- Fills the space round the edges of a cold plate in a thermoelectric chiller, so that damp air can't reach the plate and condense.
- Datum: centre of the two heat sinks between which the plate stands; u towards the fan, v up.
- Plate: 12 mm thick between the sinks, from u = −27 to 73 and v = −110 to 110.
- Sinks: u ±50, v ±122, one on each side, 20 mm apart. A 6 mm foam gasket lies between each sink and the plate, and covers this part too. Both gaskets are glued to the plate and to this part.
- M4 screws run from sink to sink at u = ±33, v = 0, ±58 and ±116. They mustn't touch the plate.
- Two sensors with 8 mm hexagon heads, 6 mm high, stand on the plate's edge at u = 73, v = 82 and 96. Resin is poured round them later.
- Room: sheet metal at v = ±122 and u = 91; an air filter at u = −54.
- Plate near 10 °C, passing air 35 °C and more. 1,500 a year.

What has to be kept out is damp air, so the frame is closed-cell foam, die-cut from 12 mm sheet.

- **Thickness:** equal to the plate's between the sinks, so each gasket lies on one level there. Beside the plate, 6 + 12 + 6 = 24 mm of foam is squeezed to 20 mm between the sinks, which closes the joints. Beyond the sinks, from u = 50 to 79, nothing squeezes the foam, and the gaskets' glue has to close them.
- **Outline:** 129 × 244 mm. It follows the sinks on three sides. Towards the fan, where the plate stands out beyond them, a 6 mm rim covers its edge.
- **Opening:** 100 × 220 mm, the plate's own size. It leaves bands of 23 mm on the filter side and 12 mm at the ends.
- **Screw holes:** seven of 6 mm, 1 mm clear of the screws all round. The other three screws pass through the plate. At least 3 mm of foam is left beside each hole.
- **Sensor gap:** the rim is left out from v = 75 to 103. That gives the resin at least 2 mm above and below both hexagons, and the 6 mm rim on either side shows how far to fill.

CAD program (FreeCAD, mm):

```python
"""Plate collar. x is u and y is v; z = 0 is one face, so the datum lies at z = 6."""

import FreeCAD as App
import Part
from FreeCAD import Vector

BOTH = (-1, 1)
SHELF_Z = 38
DECK_Z = 282
PLATE_T = 9.5
LID_T = 2.5
PLATE_H = 220
PLATE_Y = (-27, 73)
MODULE_PITCH = 58
SINK_W = 100
SINK_H = DECK_Z - SHELF_Z
TIE_Y = 33
SENSOR_Z = 96
CUT_OUT_Z = 82
FOAM_RIM = 6
SENSOR_NOTCH = (CUT_OUT_Z - 7, SENSOR_Z + 7)
COLD_HALF = (PLATE_T + LID_T) / 2
TIE_ROWS = [MODULE_PITCH * (k - 2) for k in range(5)]


def block(x, y, z):
    """A box between limits."""
    size = [abs(b - a) for a, b in (x, y, z)]
    return Part.makeBox(*size, Vector(min(x), min(y), min(z)))


def holes(places, d, depth):
    return [Part.makeCylinder(d / 2, depth, Vector(x, y, 0)) for x, y in places]


def foam_blank(thickness):
    blank = block((-SINK_W / 2, PLATE_Y[1] + FOAM_RIM), (-SINK_H / 2, SINK_H / 2), (0, thickness))
    return blank.cut(holes([(s * TIE_Y, z) for s in BOTH for z in TIE_ROWS], 6, thickness))


collar = foam_blank(2 * COLD_HALF)
collar = collar.cut(block(PLATE_Y, (-PLATE_H / 2, PLATE_H / 2), (0, 2 * COLD_HALF)))
collar = collar.cut(block((0, SINK_W), SENSOR_NOTCH, (0, 2 * COLD_HALF)))

result = collar.removeSplitter()
Part.show(result)
```
